At a robot's waist, two upright frame plates have to be joined to a round adapter below, passing 112 N m of bending in any direction. From the centre of the adapter's top face, which is 82 mm across, rise a spigot of 43.95 mm, 4 mm high, and around it are six M6 threads 13 mm deep on a 60 mm circle, two of them on the x axis; measured from that centre, with y to the back and z up, the frame plates' inner faces stand at y = −34 and y = 50, and each has M6 clearance holes at x = ±27 and ±39, z = 19, and 5 mm dowel seats at x = ±33, z = 30, with its lower edge at z = 10. The part closes the torso from below in plain sight: it has to cover the opening in the shells, which runs from y = −42 to y = 58, is 104 mm wide at y = 8 and 98.5 mm at both ends, has corners of 4 mm radius and starts at z = 8.6. The part may be up to 150 mm across, and is needed 200 times a year.

Two flat plates and a round flange meet here at right angles, and their positions set how straight the torso stands. One milled piece of 6061-T6 holds all these faces without a joint of its own. It is anodised black, as its rim shows.

A disc of 150 mm, 8 mm thick, closes the torso. It is as wide as the part may be, because the rear corners of the shells' opening reach 74.6 mm from the centre: it covers them by 0.4 mm, where a disc of 134 mm would end 7.6 mm short of them. On the disc stands a block 90 mm wide and 84 mm deep, up to z = 36, whose two faces meet the frame plates. Bending fore and aft puts 112 / 0.084 = 1,330 N on each plate, about 330 N for each of its four M6. Bending sideways puts 56 N m on each plate in its own plane, and loads its outer screws more: 56 × 0.039 / (2 × (0.027² + 0.039²)) = 485 N each. Slantwise bending is the worst, as both loads are upright and add up on one outer screw of each plate: up to √(333² + 485²) = 588 N. They have 14 mm of thread, and two reamed holes in each face take the dowels.

A 44 mm bore fits the adapter's spigot. Six counterbores from above bring the M6 heads down to 10 mm over the joint, where the bending loads one screw by 4 × 112 / (6 × 0.06) = 1,240 N.

Eight notches decorate the rim; none lies under the block's corners.

The model, in CadQuery:

```python
"""Waist plate. The black disc under the torso, with the block that each frame plate is held to by four M6 and two dowels."""

import math
import cadquery as cq

COLUMN_TOP = 912
ADAPTER_HIGH = 37
WAIST_Z, WAIST_D, WAIST_THICK = COLUMN_TOP + ADAPTER_HIGH, 150, 8  # the disc covers the shells' opening, whose rear corners reach 74.6 from the centre
WAIST_CIRCLE = 60
WAIST_SPIGOT = 44
WAIST_BLOCK_WIDE = 90
WAIST_HIGH = 36
BODY_Y = 8
FRAME_DEEP = 84
WAIST_SCREWS = (-39, -27, 27, 39)
WAIST_SCREW_Z = WAIST_Z + 19
WAIST_DOWELS = (-33, 33)
WAIST_DOWEL_Z = WAIST_Z + 30
WAIST_DOWEL = 5
PITCH = {2: 0.4, 2.5: 0.45, 3: 0.5, 4: 0.7, 5: 0.8, 6: 1, 8: 1.25}
CLEAR = {2: 2.4, 2.5: 2.9, 3: 3.4, 4: 4.5, 5: 5.5, 6: 6.6, 8: 9}


def polar(diameter, angle):
    return diameter / 2 * math.cos(math.radians(angle)), diameter / 2 * math.sin(math.radians(angle))


WAIST_BLOCK = (
    cq.Workplane("XY", origin=(0, BODY_Y, WAIST_THICK))
    .rect(WAIST_BLOCK_WIDE, FRAME_DEEP)
    .extrude(WAIST_HIGH - WAIST_THICK)
    .edges("|Z")
    .fillet(3)
)
WAIST_BOLTS = [polar(WAIST_CIRCLE, 60 * k) for k in range(6)]
WAIST_NOTCHES = [polar(WAIST_D - 2, 15 + 30 * k) for k in range(12) if k % 3 != 1]
# row, height, then (diameter, depth) of the finished hole and of its core
WAIST_SIDE_HOLES = (
    (WAIST_SCREWS, WAIST_SCREW_Z, ((6, 14), (6 - PITCH[6], 14 + 2 * PITCH[6]))),
    (WAIST_DOWELS, WAIST_DOWEL_Z, ((WAIST_DOWEL, 8), (WAIST_DOWEL - 0.2, 8 + 0.6))),
)

plate = (
    cq.Workplane("XY")
    .circle(WAIST_D / 2)
    .extrude(WAIST_THICK)
    .union(WAIST_BLOCK)
    .cut(cq.Workplane("XY").circle(WAIST_SPIGOT / 2).extrude(WAIST_HIGH))
    .cut(cq.Workplane("XY").pushPoints(WAIST_NOTCHES).circle(8 / 2).extrude(WAIST_THICK))
    .copyWorkplane(cq.Workplane("XY", origin=(0, 0, WAIST_HIGH)))
    .pushPoints(WAIST_BOLTS)
    .cboreHole(CLEAR[6], 11, WAIST_HIGH - WAIST_THICK - 2)
)

for side in (1, -1):
    face = cq.Workplane("XZ", origin=(0, BODY_Y + side * FRAME_DEEP / 2, 0))
    for row, z, steps in WAIST_SIDE_HOLES:
        for d, depth in steps:
            holes = face.pushPoints([(x, z - WAIST_Z) for x in row]).circle(d / 2).extrude(side * depth)
            plate = plate.cut(holes)

result = plate
```
